Guests at a buffet cart must not breathe or reach over the food from its ends. Design the clear pane that closes each end of the food guard; we need 1,000 a year.

Measure y from the cart's centre line and z from the deck, in mm. The pane lies against a steel upright 150 wide, which has holes for M5 screws at y ±55, z 42 and 445. Above it comes a clear canopy. The canopy's inner faces are at y ±367 on its upright lips, which end at z 308, and at z 475 under its flat ridge, out to about y ±94. Straight slopes join them, starting at z 335 on the lips. Small metal clips tie the canopy's corners to the pane with M5 screws at y ±343, z 320, and bring up to 20 N each.

Leave a gap of 10 to 20 above the deck for wiping. Expect daily detergent and swings of 20 K.

The pane must be clear, light and safe near food, so I use 5 mm acrylic. It stays flat, and a laser cuts the outline and the holes in one go, with smooth edges.

Its gabled shape follows the canopy's straight faces with a gap of 1 to 1.3 mm, so the two don't rub as they grow. At the canopy's rounded lower bends about 0.5 mm is left. It is 732 mm wide and 460 mm high, and its foot stops 14 mm above the deck, where a cloth can pass.

Four holes take the upright's screws and two the corner clips. All are 6.5 mm for M5. Over the 403 mm between upper and lower screws, acrylic grows about 0.4 mm more than steel in 20 K, and each hole leaves 0.75 mm all round. The clip holes keep nearly 20 mm of acrylic to the upright edge, enough for the light load from the canopy's corners.

The part in CadQuery (millimetres):

```python
"""End pane, in its place on the cart: z is measured from the floor, and the deck is at z = 940."""

import cadquery as cq

WIDTH = 1535
DECK_X = WIDTH / 2
HEAVY = 2
POST_TOP = 1415
GUARD_PITCH = 55
ACRYLIC = 5
RIDGE_Y = 95
GUARD_Y = 372
GUARD_Z = 1278
PANE_FOOT = 954
PANE_X = DECK_X + HEAVY + ACRYLIC
CLIP_Z = 1260
CLIP_HOLE = 29
BOTH = (1, -1)

PANE_SCREWS = [(k * GUARD_PITCH, z) for z in (1385, 982) for k in BOTH]
CLIP_SCREWS = [(k * (GUARD_Y - CLIP_HOLE), CLIP_Z) for k in BOTH]


def symmetric(half):
    return half + [(-u, v) for u, v in reversed(half)]


y = GUARD_Y - ACRYLIC - 1
result = (
    cq.Workplane("YZ", origin=(PANE_X - ACRYLIC, 0, 0))
    .polyline(symmetric([(y, PANE_FOOT), (y, GUARD_Z - 4), (RIDGE_Y - 2, POST_TOP - 1)]))
    .close()
    .pushPoints(PANE_SCREWS + CLIP_SCREWS)
    .circle(6.5 / 2)
    .extrude(ACRYLIC)
)
```
